- A robot's lower arm is forked at its foot. A reducer holds one cheek; this part carries the other in a bearing in the frame, and swings with the arm.
- Datum: the outer face of the cheek. The cheek is 54 mm thick, with a through bore of 70 mm.
- Outward from there: a lip seal for an 80 mm shaft at 10 to 20 mm, and a spherical roller bearing, 60 mm bore and 28 mm wide, at 54 to 82 mm.
- The reducer alone locates the arm sideways, so this part must not push on the bearing endwise.
- It is fitted from outside through a 100 mm hole, before the seal and the bearing.
- Load: about 30 kN across the bearing, mostly from the arm's balancing spring.
- Greased bearing, closed room.
- 1,000 a year.

The shaft stands out of the cheek as a short cantilever, so stiffness and a firm root matter most. A 70.08 mm end, 50 mm long, is pressed into the 70 mm bore, until an 80 mm collar rests on the cheek's face.

The bearing's middle is 68 mm out. There, 30 kN bends the 70 mm root with 2.0 kN m, or about 60 MPa, which tempered 42CrMo4 carries easily.

The collar also serves as the seal's running surface, and passes the 100 mm hole. It is 52 mm long, so it stops 2 mm short of the bearing and cannot push on it. The bearing's seat is 60.02 mm, a light press fit, and runs 2 mm past the ring on each side.

It is turned from tempered bar, and the seats and the seal's track are ground.

The part in build123d (millimetres):

```python
"""Support shaft. z = 0 is the inner end of its pressed part; the cheek's outer face, the brief's datum, is at z = 50, and +z points outward."""

from collections import namedtuple
from math import acos, sin, tan
from build123d import *

HERE = Location()
Round = namedtuple("Round", "outside inside edge", defaults=[(), 0.8])  # steps of (diameter, length[, end diameter]) from z = 0


def outline(corners):
    """A face through corners (x, y) or (x, y, radius)."""
    turns = []
    for a, b, c in zip([corners[-1], *corners], corners, [*corners[1:], corners[0]]):
        p = Vector(*b[:2])
        u, v = (Vector(*a[:2]) - p).normalized(), (Vector(*c[:2]) - p).normalized()
        half = acos(u.dot(v)) / 2
        turns.append([p + u * (b[2] / tan(half)), p + (u + v).normalized() * (b[2] / sin(half) - b[2]), p + v * (b[2] / tan(half))] if len(b) > 2 else [p])
    return closed(turns)


def closed(turns):
    edges = []
    for turn, following in zip(turns, [*turns[1:], turns[0]]):
        edges += [Edge.make_three_point_arc(*turn)] if len(turn) > 1 else []
        edges.append(Edge.make_line(turn[-1], following[0]))
    return Face(Wire(edges))


def turned(corners, place=HERE, mode=Mode.ADD, arc=360):
    """Revolves a half section (r, z[, radius]) about the place's Z axis."""
    revolve(place * (Plane.XZ * outline(corners)), place.z_axis, arc, mode=mode)


def contour(steps, edge, inside=False):
    """One side of a turned piece's half section as (r, z), with every outer corner chamfered."""
    out, z, into = [], 0, 1 if inside else -1
    for k, (d, length, *cone) in enumerate(steps):
        r0, r1 = d / 2, (cone[0] if cone else d) / 2
        drop0 = into * ((steps[k - 1][2] if len(steps[k - 1]) > 2 else steps[k - 1][0]) / 2 - r0) if k else 2 * edge
        drop1 = into * (steps[k + 1][0] / 2 - r1) if k + 1 < len(steps) else 2 * edge
        c0, c1 = (max(min(edge, drop / 2), 0) * bool(d and not cone) for drop in (drop0, drop1))
        out += [(r0 + into * c0, z), (r0, z + c0), (r1, z + length - c1), (r1 + into * c1, z + length)]
        z += length
    return list(dict.fromkeys(out))


def length_of(shape):
    return sum(step[1] for step in shape.outside)


def half_section(shape):
    return contour(shape.outside, shape.edge) + contour(shape.inside or [(0, length_of(shape))], shape.edge, True)[::-1]


def lathe(shape):
    turned(half_section(shape))


SUPPORT_SHAFT = Round([(70.08, 50), (80, 52), (60.02, 32)])
shape = SUPPORT_SHAFT

with BuildPart() as part:
    lathe(shape)

result = part.part
```
